Close one end of a small rotary drive's air bore, and stop its piston. Each drive has two such ends: 800 caps a year.

The end face of the housing is 46 × 38 mm. Take x from the pinion's axis, so the face runs from −20 to 26, and z from mid-height.

- Bore: 16 mm, at x = 14, z = 0. An O-ring lies round it in a recess of the housing, 19.6 mm across.
- M4 threads in the housing at x −14.5 and 20.5, z ±13.5.
- A grease passage, 3 mm, ends at x = −10, z = 0. It needs a plug that can be taken out.
- Air comes through a fitting with an M5 thread, 4 mm long, which must not touch the piston.
- Pressure: up to 6 bar. The piston lands flat on the cap.

A flat plate is enough, because the O-ring's recess is in the housing. I mill it from 6061 to the housing's outline, 46 × 38 mm.

It is 5 mm thick, so the fitting's 4 mm thread ends 1 mm before the inner face and the piston lands on the plate. At 6 bar the sealed circle pushes with 0.6 × π/4 × 19.6² = 181 N. The bore lies nearer the two M4 screws at x = 20.5, so they take 181 × 28.5 / 35 = 147 N, or 74 N each, and the other two 17 N each. That is little for an M4 screw.

The air port is an M5 thread in line with the bore. A second M5 thread over the grease passage takes a set screw as its plug.

One point needs a test. With the piston flat on the cap, air first acts on the port's small area, and must creep under the face before the full force builds up.

The hole pattern is symmetrical in z, so one cap fits both ends.

The model, in CadQuery:

```python
"""Wrist cap. Shuts the piston's bore, and is its stop.

x is the brief's x, and y is the brief's z. The inner face lies at z = 0, and z runs outward.
"""

import cadquery as cq

BOTH = (-1, 1)
WRIST_BOX = ((-20, 26), (-33, 33), (-19, 19))
CAP_T, CAP_SCREWS, GREASE_X = 5, [(x, 13.5 * s) for x in (-14.5, 20.5) for s in BOTH], -10
MODULE = 1
TEETH = 18
RACK_LINE = 5
RACK_X = MODULE * TEETH / 2 + RACK_LINE

(x0, x1), _, (y0, y1) = WRIST_BOX

cap = (
    cq.Workplane("XY")
    .box(x1 - x0, y1 - y0, CAP_T, centered=False)
    .translate((x0, y0, 0))
    .faces(">Z")
    .workplane(origin=(0, 0, CAP_T))
    # screws
    .pushPoints(CAP_SCREWS)
    .hole(4.5)
    # port and grease screw
    .faces(">Z")
    .workplane(origin=(0, 0, CAP_T))
    .pushPoints([(RACK_X, 0), (GREASE_X, 0)])
    .hole(5)
)

result = cap
```
